Design the left control panel of an acid wet bench; 12 a year. It closes a recess 750 wide and swings out 90° about its foot.

Datum: the knee line at the recess's left edge, u across, v up a slope leaning back 25°. Below the knee the face is upright; the recess ends 91 down.

- Hinge axis: 90 below the knee. M5 screws 15 above it, at u 60, 90, 660, 690.
- Devices with 22.5 holes and 29 mm rings, clamping 6 mm: (100, 82), (200, 54), (200, 112), (200, 170), (280, 54), (280, 170), (570, 120).
- Cut-outs: 45 square at (118, 164); 140.4 x 18.4 at (393, 170).
- Foam seal behind, from v 205.
- Catch face: 12 behind the front. Its 2 mm strike takes M3 screws at (741, 147) and (741, 183).

A stay behind the left end holds it open against 100 N. Splashes reach it.

The upright foot and the slope are one 10 mm PP plate, laser-cut and bent hot, so no weld seam crosses the front. The bend has a radius of 20 outside and 10 inside.

At 746 wide the panel clears the recess by 2 on each side, and its foot ends 2 above the recess's edge. The slope is 214 long and laps the seal by 9.

With the 2 mm strike, 10 mm of plate just meets the catch, 12 behind the front. The devices clamp only 6 mm, so their seats are thinned from behind in circles of 32, which clear the 29 mm rings by 1.5. Elsewhere the full thickness stays.

The hinge holes are tapped M5 through the plate. The strike's M3 holes are 8 deep and leave 2 mm, so that the front stays closed.

The model, in CadQuery:

```python
"""Left console panel."""

import math
import cadquery as cq

WALL = 10
CONSOLE_W = 750
HINGE_Z = 565
KNEE_Z = 655
LEAN, SLOPE_L, PANEL_GAP = 25, 214, 2
HINGE_U = (75, 675)
HINGE_HOLE = 15
CATCH_V = 165
STRIKE_U = (CONSOLE_W - 9, 9)
STRIKE_HOLES = [(0, -18), (0, 18)]
BUTTON_HOLE, BUTTON_PANEL, METER_CUT = 22.5, 6, 45
METER_AT, TWIN_AT, STOP_AT = (118, 164), (100, 82), (570, 120)
GREEN_AT, WHITE_AT, RED_AT = (200, 170), (200, 112), (200, 54)
SELECTOR_AT, BUZZER_AT = (280, 170), (280, 54)
TIMER_AT = (393, 170)
TIMER_CUT = (140, 18)
ROUND_DEVICES = [GREEN_AT, WHITE_AT, RED_AT, SELECTOR_AT, BUZZER_AT, STOP_AT]


def shifted(points, by):
    return [(u + by[0], v + by[1]) for u, v in points]


lean = math.radians(LEAN)
SLOPE = cq.Plane(origin=(0, 0, 0), xDir=(0, 1, 0), normal=(math.cos(lean), 0, math.sin(lean)))
devices = [*ROUND_DEVICES, TWIN_AT]
strike_u = STRIKE_U[0]

foot = HINGE_Z + PANEL_GAP / 2 - KNEE_Z
top = SLOPE.toWorldCoords((0, SLOPE_L, 0))
top_back = SLOPE.toWorldCoords((0, SLOPE_L, -WALL))
knee_back = (-WALL, -WALL * math.tan(lean / 2))

panel = (
    cq.Workplane("XZ", origin=(0, PANEL_GAP, 0))
    .polyline([(0, foot), (0, 0), (top.x, top.z), (top_back.x, top_back.z), knee_back, (-WALL, foot)])
    .close()
    .extrude(2 * PANEL_GAP - CONSOLE_W)
)
panel = panel.edges(cq.selectors.NearestToPointSelector((0, CONSOLE_W / 2, 0))).fillet(2 * WALL)
panel = panel.edges(
    cq.selectors.NearestToPointSelector((knee_back[0], CONSOLE_W / 2, knee_back[1]))
).fillet(WALL)

hinge_holes = (
    cq.Workplane("YZ")
    .pushPoints([(u + s * HINGE_HOLE, HINGE_Z + HINGE_HOLE - KNEE_Z) for u in HINGE_U for s in (-1, 1)])
    .circle(5 / 2)
    .extrude(-WALL)
)

cutouts = (
    cq.Workplane(SLOPE)
    .pushPoints(devices)
    .circle(BUTTON_HOLE / 2)  # IEC 60947-5-1 size D22
    .pushPoints([METER_AT])
    .rect(METER_CUT, METER_CUT)  # IEC 61554, 48 x 48
    .pushPoints([TIMER_AT])
    .rect(TIMER_CUT[0] + 2 * 0.2, TIMER_CUT[1] + 2 * 0.2)
    .extrude(-WALL)
)

button_recesses = (
    cq.Workplane(SLOPE)
    .workplane(offset=-BUTTON_PANEL)
    .pushPoints(devices)
    .circle(32 / 2)
    .extrude(-WALL)
)

strike_holes = (
    cq.Workplane(SLOPE)
    .workplane(offset=-WALL)
    .pushPoints(shifted(STRIKE_HOLES, (strike_u, CATCH_V)))
    .circle(3 / 2)
    .extrude(8)  # blind
)

result = panel.cut(hinge_holes).cut(cutouts).cut(button_recesses).cut(strike_holes)
```
